- Purpose: prop the overhanging end of a rail that carries one side of a pallet.
- Datum: the outer face of an upright post, and the top of the turntable plate beside it. The post is 30 wide across the rail.
- The rail runs outwards from the post's top. It is 30 wide, with its underside 164 above the plate.
- Worst load: 4200 N down on the rail, 470 out from the post's face. The post's centre line lies 20 behind that face.
- The part must not touch the plate, which is painted separately.
- Post and rail are S355 tube. Welding is manual, in a jig.
- Make 1600 a year.

Without a prop the rail would be a cantilever of 490 from the post's centre. A strut from the post's foot at 30° meets the rail 246 out and leaves only 224 beyond it.

Moments about the post give 4200 × 490 / 266 = 7700 N upwards at the rail, so the strut carries 7700 / sin 30° = 15.4 kN. In 30 × 30 × 3 tube of S355 that is 50 MPa, and a strut 284 long and this stiff won't buckle. The 30 width matches post and rail, so the side walls line up at both welds.

Both ends are sawn to lie flat on their neighbours, one on the upright face and one under the rail. The centre line starts 22 above the plate, which leaves nearly 5 mm free under the lower edge. A 4 mm vent at mid-length lets the air out during welding.

CAD program (build123d, mm):

```python
"""Brace. It is drawn lying along x. Its origin is where its centre line meets the post's face, 22 above the plate.

In place, x points outwards and up at 30 degrees, y is on its upper side and z runs across the rail.
"""

import math
from build123d import *

PLATFORM_Z = 286
PLATFORM_T = 12
PLATFORM_TOP = PLATFORM_Z + PLATFORM_T
RING_TOP = 40
PLATE_T = 10
REGISTER_DEPTH = 2
PLATE_Z = PLATFORM_TOP + RING_TOP - REGISTER_DEPTH
PLATE_TOP = PLATE_Z + PLATE_T
FRAME_L, FRAME_W, FRAME_TOP, TUBE, TUBE_T, RAIL_H, RAIL_T = 1400, 570, 550, 30, 3, 40, 4
LEG_X = 120
LEG_W = 40
BRACE_ANGLE = 30
BRACE_Z = PLATE_TOP + 22
RAIL_Y = (FRAME_W - TUBE) / 2
SIGHT = 120
UP = (0, 0, 1)
DOWN = (0, 0, -1)
UNDER = (Align.CENTER, Align.CENTER, Align.MAX)
CUT = Mode.SUBTRACT


def sin(angle):
    return math.sin(math.radians(angle))


def cos(angle):
    return math.cos(math.radians(angle))


def at(origin, z_dir=UP, x_dir=None):
    """A place with its z along z_dir."""
    return Plane(origin=origin, x_dir=x_dir, z_dir=z_dir).location


def bore(d, depth):
    Cylinder(d / 2, depth, align=UNDER, mode=CUT)


TUBES = {
    "outer rail": (RAIL_H, RAIL_T, FRAME_L - TUBE, 45, -45),
    "end bar": (RAIL_H, RAIL_T, FRAME_W - TUBE, 45, -45),
    "middle rail": (TUBE, TUBE_T, (FRAME_L - SIGHT) / 2 - TUBE, 0, 0),
    "cross tie": (TUBE, TUBE_T, RAIL_Y - TUBE, 0, 0),
    "foot bar": (LEG_W, TUBE_T, FRAME_W - TUBE, 45, -45),
    "foot tie": (TUBE, TUBE_T, 2 * LEG_X - LEG_W, 0, 0),
    "leg": (LEG_W, TUBE_T, FRAME_TOP - RAIL_H - PLATE_TOP - TUBE / 2, 45, 0),
    "brace": (TUBE, TUBE_T, (FRAME_TOP - RAIL_H - BRACE_Z) / sin(BRACE_ANGLE), BRACE_ANGLE, BRACE_ANGLE - 90),
}
VENT_D, TUBE_R = 4, 1  # the radius is that of the inside corners
name = "brace"

depth, wall, length, start, end = TUBES[name]
with BuildPart() as part:
    with BuildSketch(Plane.YZ.offset(-2 * TUBE)):
        RectangleRounded(TUBE, depth, TUBE_R + wall)
        RectangleRounded(TUBE - 2 * wall, depth - 2 * wall, TUBE_R, mode=CUT)
    extrude(amount=length + 4 * TUBE)
    split(bisect_by=Plane(origin=(0, 0, 0), z_dir=(cos(start), -sin(start), 0)))
    split(bisect_by=Plane(origin=(length, 0, 0), z_dir=(-cos(end), sin(end), 0)))
    with Locations(at((length / 2, 0, -depth / 2), DOWN)):  # vent for welding
        bore(VENT_D, wall + 1)

result = part.part
```
